A sewer camera's zoom module sits in a two-part housing that pans inside a fork. This is the rear part. Datum: the vertical pan axis at lens height; y runs rearward, x sideways.

- Front part: flat joint at y 13, M3 threads at x ±35, z ±21. It holds an O-ring whose outline reaches x ±42 at mid-height and z ±26.
- Zoom module: 41.4 mm wide, 32 high, ends at y 28. Its leads need some space behind.
- Fork: cheeks at z ±28, rear face 49 mm from the pan axis. The housing pans 135° each way and must clear both.
- A magnet, 6 mm across and 3 thick, marks the pan's zero from the underside, at x 0, y 22.
- Pressure: 0.2 bar inside, up to 1 bar of water outside.
- Removable for service. Wet, dirty; 40 a year.

Anything that pans in a close fork wants to be round, so the back is part of a 47 mm radius ball, cut flat at z ±27.6. That leaves 2 mm to the fork's rear face and 0.4 to each cheek. I make it from aluminium: the dome is turned, then flats, room and holes are milled, and it is anodised.

The room is 44 × 40 mm and 20 deep. It gives the module 5 mm behind for its leads, and the wall stays over 4 mm thick at the corners. The joint face is left plain and wide, since the O-ring's groove is in the front part.

Inside pressure pushes on about 30 cm² with 60 N, which is little for four M3 screws. Their seats lie 4 mm above the joint. The heads' outer edges stand 0.8 mm proud of the ball, but they swing only 43 mm from the pan axis and so clear the fork by 6.

The magnet is bonded into a 3.2 mm deep hole from below, so that it can't rub on the cheek.

The part in FreeCAD (millimetres):

```python
"""Lens block back."""

import FreeCAD as App
import Part
from FreeCAD import Vector

HEAD_R = 47
HOME_R = 22
BLOCK_HALF = 27.6
BLOCK_SEAM = 13
BLOCK_SCREWS = [(u * 35, v * 21) for u in (1, -1) for v in (1, -1)]
CLEARANCE = {1.6: 1.8, 2: 2.4, 2.5: 2.9, 3: 3.4, 4: 4.5, 5: 5.5, 6: 6.6, 8: 9}
CAP_HEAD = {1.6: 3, 2: 3.8, 2.5: 4.5, 3: 5.5, 4: 7, 5: 8.5, 6: 10, 8: 13}
FRONT = Vector(0, -1, 0)
UP = Vector(0, 0, 1)


def both(half):
    return -half, half


def slab(x, y, z, r=0):
    """A block or pocket over three spans, its edges along Y rounded."""
    box = Part.makeBox(x[1] - x[0], y[1] - y[0], z[1] - z[0], Vector(x[0], y[0], z[0]))
    if r:
        box = box.makeFillet(r, [e for e in box.Edges if e.BoundBox.YLength > 1])
    return box


face = BLOCK_SEAM
part = Part.makeSphere(HEAD_R)
part = part.common(slab(both(HEAD_R), (face, HEAD_R - 1), both(BLOCK_HALF)))
part = part.cut(slab(both(22), (face, 33), both(20), 6.2))
part = part.cut(Part.makeCylinder(6.1 / 2, 3.2, Vector(0, HOME_R, -BLOCK_HALF), UP))  # for the home magnet
for x, z in BLOCK_SCREWS:
    top = Vector(x, HEAD_R, z)
    part = part.cut(Part.makeCylinder((CAP_HEAD[3] + 0.5) / 2, HEAD_R - face - 4, top, FRONT))
    part = part.cut(Part.makeCylinder(CLEARANCE[3] / 2, HEAD_R, top, FRONT))

result = part.removeSplitter()
Part.show(result)
```
